Design the inner case half that carries the right-hand gears and motor of a toy car's twin gearbox. Datum: the axle's centre on the joint with the left half; x rearward, y up, z outward, in mm.

- Half-axle, 3 mm, from z = 1 at (0, 0): 34 N sideways, 100 N inward.
- Fixed 2 mm steel pins at (12, 0) and (28.85, 0). Gears up to 18.3 across start at z = 4.
- Motor at (39.4, −1.5): 20.1 across, flats 15.1 apart, face at z = 11, boss 6.1 x 1.6. Its pinion, 5.8 across, points inward to z = 1.2 and drives an idler on the second pin.
- A cover closes the case at z = 13 with 2 mm tapping screws at (−10.9, −10.9), (26.5, −10.9) and (21, 7.9), reaching z = 7.5, and a 2 mm peg at (49.4, 7.9).
- The left half brings 3 mm spigots, 1.6 long, at (−7, 6) and (47, −8.5), and screws through the two lower positions to z = 5.5.

The deck lies at y = 11. The gears must show from the front. 10,000 a year, greased, indoors.

The shell is an open tray, so one ABS moulding can hold every shaft in line. Its walls are 1.2 mm and its floor 1.6 mm, with 0.6° of draft.

The axle's seat is a blind 3.1 mm bore, 2.9 mm deep. The 34 N gives about 5 MPa there. An inward push of 100 N lands on 4.5 mm² of floor, 22 MPa against 40 for ABS. The pins are pressed into 1.97 mm blind seats.

A lip centres the motor's boss, and four ribs hold its flats. The collar under the motor is open toward the idler, so the gears can mesh. The pinion's room is cored from the back.

Screw holes are 1.5 mm pilots, cored from both faces. The lower two therefore take a cover screw from one end and a joining screw from the other, with 2 mm between the points. Countersunk holes receive the spigots. A window in the front wall opens to the joint with the cover and shows the gears.

The part in build123d (millimetres):

```python
"""Right shell. It is drawn with z outward and mirrored at the end, so the finished part has z inward: the joint with the left half lies at z = 0, the cover's at z = -13."""

from math import cos, radians, sin, tan
from build123d import *

UP = (Align.CENTER, Align.CENTER, Align.MIN)
DRAFT = 0.6  # degrees, on the deep walls and bores of the mouldings
WHEEL_R = 32.5
AXLE_Z = WHEEL_R
AXLE_BORE = 3.1
DECK_Z = 43.5
CASE_FRONT, CASE_REAR, CASE_LOW, CASE_TOP = -14, 52.5, -14, DECK_Z - AXLE_Z
CASE_SEAM = 13
CASE_WALL = 1.2
CASE_CORNER = 2.2
SHELL_FLOOR = 1.6
WINDOW_LOW = -7.5
WINDOW_HIGH = 6.5
WINDOW_FROM = 3.3
SCREW_INSET = 3.1
SCREW_BOSS_D = 3.8
SCREW_PILOT = 1.5
CASE_SCREWS = [(CASE_FRONT + SCREW_INSET, CASE_LOW + SCREW_INSET), (26.5, CASE_LOW + SCREW_INSET), (21, CASE_TOP - SCREW_INSET)]
TIE_SCREWS = CASE_SCREWS[:2]  # on the left, the lower two run on into the right shell and hold the halves together
PEG, PEG_D = (CASE_REAR - SCREW_INSET, CASE_TOP - SCREW_INSET), 2  # clocks the cover
SPIGOTS, SPIGOT_D = [(-7, 6), (47, -8.5)], 3  # on the left shell's back, they locate the right one
SEAT_FLOOR = 0.9  # under the blind seats of pins and axle
PIN_SEAT = 1.97
MODULE = 0.5
SHIFT = 0.3
MOTOR_TEETH, IDLER_TEETH, WHEEL_TEETH, PINION_TEETH = 9, 33, 35, 13
GEAR_PLAY = 0.2
GEAR_START = 4
PIN_Y = MODULE * (WHEEL_TEETH + PINION_TEETH) / 2
IDLER_Y = PIN_Y + MODULE * ((WHEEL_TEETH + IDLER_TEETH) / 2 - SHIFT)
MOTOR_REACH, MOTOR_DIP = MODULE * ((IDLER_TEETH + MOTOR_TEETH) / 2 + SHIFT), -8  # the motor lies this many degrees under the gear line
MOTOR_AT = (IDLER_Y + MOTOR_REACH * cos(radians(MOTOR_DIP)), MOTOR_REACH * sin(radians(MOTOR_DIP)))
IDLER_ROOM = MODULE * (IDLER_TEETH + 4)
MOTOR_D = 20.1
MOTOR_FLATS = 15.1
MOTOR_BOSS_D = 6.1
MOTOR_BOSS_H = 1.6
MOTOR_Z, MOTOR_PLAY, MOTOR_RIB_X = CASE_SEAM - 2, 0.1, 3  # its face lies in the shell, between four ribs
PINION_ROOM = 7


def half_section(points):
    """A closed outline of (radius, height) points, to be revolved about Z."""
    with BuildSketch(Plane.XZ) as section:
        with BuildLine():
            Polyline(*points, close=True)
        make_face()
    return section.sketch


def cored_hole(d, depth, lead=0.3):
    """The section of a moulded hole that runs down from z = 0: d across at its middle, with draft and a lead-in."""
    lean = depth / 2 * tan(radians(DRAFT))
    return half_section([(0, 0), (d / 2 + lean + lead, 0), (d / 2 + lean, -lead), (d / 2 - lean, -depth), (0, -depth)])


def core_pin(d, depth, lead=0.3):
    with BuildPart() as pin:
        revolve(cored_hole(d, depth, lead))
    return pin.part


def case_outline(front, rear, inset=0.0):
    with BuildSketch(Plane.XY.offset(CASE_SEAM)) as outline:
        with Locations(((front + rear) / 2, (CASE_LOW + CASE_TOP) / 2)):
            RectangleRounded(rear - front - 2 * inset, CASE_TOP - CASE_LOW - 2 * inset, CASE_CORNER - inset)
    return outline.sketch


def wall_bosses(spots, d, z):
    """Round bosses that run out into the nearest wall or corner of the case."""
    with BuildSketch(Plane.XY.offset(z)) as bosses:
        for x, y in spots:
            out = -1 if x < CASE_FRONT + d else 1 if x > CASE_REAR - d else 0
            with Locations((x + out * d / 2, y + (d if y > 0 else -d) / 2)):
                if out:
                    RectangleRounded(2 * d, 2 * d, d / 2)
                else:
                    SlotOverall(2 * d, d, rotation=90)
    return bosses.sketch


def gear_window(end):
    """The opening in the front wall, from the seam to the height end."""
    lean = abs(end - CASE_SEAM) * tan(radians(2 * DRAFT))
    with BuildSketch(Plane.YZ.offset(CASE_FRONT - 1)) as window:
        with BuildLine():
            Polyline((WINDOW_LOW, CASE_SEAM), (WINDOW_HIGH, CASE_SEAM), (WINDOW_HIGH - lean, end), (WINDOW_LOW + lean, end), close=True)
        make_face()
    return window.sketch


def pinion_room():
    """Cored from the shell's back, up to the lip that centres the motor's boss."""
    with BuildPart() as room:
        with Locations(Location((*MOTOR_AT, 0), (180, 0, 0))):
            add(core_pin(PINION_ROOM, MOTOR_Z - MOTOR_BOSS_H))
    return room.part


def gear_shell(tie_hole):
    depth, seat_h = CASE_SEAM - SHELL_FLOOR, MOTOR_Z - SHELL_FLOOR
    flats, rib_l, lead = MOTOR_FLATS + 2 * MOTOR_PLAY, 6, 0.6
    with BuildPart() as collar:  # the motor stands on it; it is open toward the idler
        with BuildSketch(Plane.XY.offset(MOTOR_Z)):
            with Locations(MOTOR_AT):
                Circle(PINION_ROOM / 2 + CASE_WALL)
        extrude(amount=-seat_h, taper=-DRAFT)
        with BuildSketch(Plane.XY.offset(SHELL_FLOOR)):
            with Locations(MOTOR_AT):
                Rectangle(CASE_REAR - MOTOR_AT[0], CASE_WALL, align=(Align.MIN, Align.CENTER))
        extrude(amount=seat_h, taper=DRAFT)
        with Locations((IDLER_Y, 0, MOTOR_Z)):
            add(core_pin(IDLER_ROOM, seat_h), mode=Mode.SUBTRACT)
    with BuildPart() as ribs:  # they clock the motor by its flats
        with BuildSketch(Plane.XY.offset(SHELL_FLOOR)):
            with Locations(MOTOR_AT):
                with GridLocations(2 * MOTOR_RIB_X, flats + rib_l - 2 * seat_h * tan(radians(DRAFT)), 2, 2):
                    Rectangle(CASE_WALL, rib_l)
        extrude(amount=depth, taper=DRAFT)
        with BuildSketch(Plane.XY.offset(CASE_SEAM)):
            with Locations(MOTOR_AT):
                Rectangle(MOTOR_D, flats + 2 * lead)
        extrude(amount=-lead, taper=45, mode=Mode.SUBTRACT)
    with BuildPart() as room:
        extrude(case_outline(CASE_FRONT, CASE_REAR, CASE_WALL), -depth, taper=DRAFT)
        extrude(wall_bosses([*CASE_SCREWS, PEG], SCREW_BOSS_D, CASE_SEAM), -depth, taper=-DRAFT, mode=Mode.SUBTRACT)
        add([collar.part, ribs.part], mode=Mode.SUBTRACT)
    with BuildPart() as shell:
        extrude(case_outline(CASE_FRONT, CASE_REAR), -CASE_SEAM, taper=DRAFT)
        add([room.part, pinion_room()], mode=Mode.SUBTRACT)
        with Locations((*MOTOR_AT, MOTOR_Z)):
            CounterSinkHole((MOTOR_BOSS_D + MOTOR_PLAY) / 2, MOTOR_BOSS_D / 2 + 0.35, 2 * MOTOR_BOSS_H, 90)
        extrude(gear_window(WINDOW_FROM), 2 * CASE_WALL + 1, dir=(1, 0, 0), mode=Mode.SUBTRACT)
        boss_h = GEAR_START - GEAR_PLAY
        for y, bore in ((0, AXLE_BORE), (PIN_Y, PIN_SEAT), (IDLER_Y, PIN_SEAT)):
            with Locations((y, 0, 0)):
                Cone(bore / 2 + CASE_WALL + 0.2, bore / 2 + CASE_WALL + 0.1, boss_h, align=UP)
            with Locations((y, 0, boss_h)):
                CounterSinkHole(bore / 2, bore / 2 + 0.3, boss_h - SEAT_FLOOR, 90)
        for at in (*CASE_SCREWS, PEG):  # cored from both faces
            d = tie_hole if at in TIE_SCREWS else PEG_D + 0.1 if at == PEG else SCREW_PILOT
            with Locations((*at, CASE_SEAM), Location((*at, 0), (180, 0, 0))):
                add(core_pin(d, CASE_SEAM / 2, 0.2), mode=Mode.SUBTRACT)
    return shell.part


with BuildPart() as shell:
    add(mirror(gear_shell(SCREW_PILOT), Plane.XY, mode=Mode.PRIVATE))
    with Locations(*SPIGOTS):
        CounterSinkHole(SPIGOT_D / 2 + 0.05, SPIGOT_D / 2 + 0.35, SHELL_FLOOR, 90)

result = shell.part
```
